Round the turning disc on top of a small robot runs a fixed ring that glows from lamps below it, keeps the disc's drive gear down, and catches the disc when a child presses it with 50 N. From the desk and the central axis: the disc has radius 18.5 and its face at 54.5, its skirt ends at 49.0 between radii 17.4 and 18.5, and its hub and hooks pass down within a 20.2 mm circle to a gear 24.7 mm across with its top at 46.8; a 3 mm motor shaft rises to 50.5 at (-15, 0). The cover round the ring has an opening of radius 21.87 and three bosses with faces at 47.3, on radius 25.5, 62° to each side of the front and at the back, for 2 mm screws 8 mm long; the two front screws also hold 1.7 mm thick eyes of a button against their bosses. Yearly need: 20,000.

One piece has to guide light, retain the gear and take a push, so it is moulded in translucent polycarbonate, which is clear enough and tough.

The visible wall runs from radius 18.9 to 21.75, flush with the disc and 0.4 mm clear of it. At its foot a 1.2 mm floor reaches in to a 20.8 mm hole. The hub and hooks pass through, but the gear, at 24.7 mm, cannot rise past it.

The skirt lands close to the wall, which keeps the lever short. If 50 N falls on 10 mm of arc, the floor sees 50 x 0.87 / (10 x 1.2² / 6) = 18 MPa.

Three ears take the screws. The front two are stepped down 1.7 mm to leave room for the button's eyes, and keep 1.5 mm of thickness. A 4.2 mm hole clears the motor shaft.

CAD program (CadQuery, mm):

```python
"""Large ring."""

import math
import cadquery as cq

TOP_Z = 54.5
DRAFT = 0.6
SLOPE = math.tan(math.radians(DRAFT))
RING_R0 = 18.9
RING_R1 = 21.75
RING_EDGE = 0.9
DISH_Z0, DISH_Z1, DISH_HOLE_D, EAR_T = 47.3, 48.5, 20.8, 1.5
CLEAR_D = 2.3
RING_SCREW_R, RING_SCREW_ANGLES, EAR_D = 25.5, (62, -62, 180), 5.4  # angles from the front
SHAFT_D = 3
MODULE = 0.5
TOP_PINION_TEETH = 12
TOP_GEAR_TEETH = 48
TOP_MOTOR_X = -MODULE * (TOP_PINION_TEETH + TOP_GEAR_TEETH) / 2
ARM_T = 1.7
ARM_Z = DISH_Z0 - ARM_T
EAR_Z = ARM_Z - EAR_T


def from_front(r, angle):
    return r * math.sin(math.radians(angle)), -r * math.cos(math.radians(angle))


RING_SCREWS = [from_front(RING_SCREW_R, a) for a in RING_SCREW_ANGLES]


def posts(points, d, root, tip):
    """Drafted round posts or core pins, d across at their tips."""
    return (
        cq.Workplane("XY", origin=(0, 0, root))
        .pushPoints(points)
        .circle(d / 2 + abs(tip - root) * SLOPE)
        .extrude(tip - root, taper=DRAFT)
    )


def rib(x0, x1, y0, y1, root, tip, slope=SLOPE):
    """A drafted block or pocket that has these sides at its tip."""
    grow = 2 * abs(tip - root) * slope
    return (
        cq.Workplane("XY", origin=((x0 + x1) / 2, (y0 + y1) / 2, root))
        .rect(x1 - x0 + grow, y1 - y0 + grow)
        .workplane(offset=tip - root)
        .rect(x1 - x0, y1 - y0)
        .loft(ruled=True)
    )


def ear_steps():
    """Room for the button's screw eyes, between the ring's two front ears and the cover's bosses."""
    step = rib(-EAR_D, EAR_D, -RING_SCREW_R - EAR_D, EAR_D / 2 + 0.1 - RING_SCREW_R, DISH_Z0, ARM_Z)
    return [step.rotate((0, 0, 0), (0, 0, 1), angle) for angle in RING_SCREW_ANGLES[:2]]


def make_large_ring():
    """Light ring round the disc; its floor keeps the top gear down, and takes a push on the disc."""
    lean = (TOP_Z - DISH_Z0) * SLOPE
    ring = (
        cq.Workplane("XZ")
        .polyline([(DISH_HOLE_D / 2, DISH_Z0), (RING_R1 + lean, DISH_Z0), (RING_R1, TOP_Z), (RING_R0, TOP_Z),
                   (RING_R0 - lean, DISH_Z1), (DISH_HOLE_D / 2, DISH_Z1)])
        .close()
        .revolve(360, (0, 0, 0), (0, 1, 0))
    )
    ring = ring.faces(">Z").edges(cq.selectors.RadiusNthSelector(-1)).fillet(RING_EDGE)
    ring = ring.edges("%CIRCLE").filter(lambda e: abs(e.radius() - (RING_R0 - lean)) < 1e-4).fillet(0.5)

    # Three ears and room for the top motor's shaft
    ear = (
        cq.Workplane("XY", origin=(0, 2 - RING_SCREW_R, DISH_Z0))
        .slot2D(4 + EAR_D, EAR_D, 90)
        .extrude(EAR_Z - DISH_Z0, taper=DRAFT)
    )
    for angle in RING_SCREW_ANGLES:
        ring = ring.union(ear.rotate((0, 0, 0), (0, 0, 1), angle))
    for step in ear_steps():
        ring = ring.cut(step)
    ring = ring.cut(posts(RING_SCREWS, CLEAR_D, EAR_Z, DISH_Z0))
    shaft_room = (
        cq.Workplane("XY", origin=(TOP_MOTOR_X, 0, DISH_Z0))
        .circle(SHAFT_D / 2 + 0.6)
        .extrude(DISH_Z1 - DISH_Z0)
    )
    return ring.cut(shaft_room)


result = make_large_ring()
```
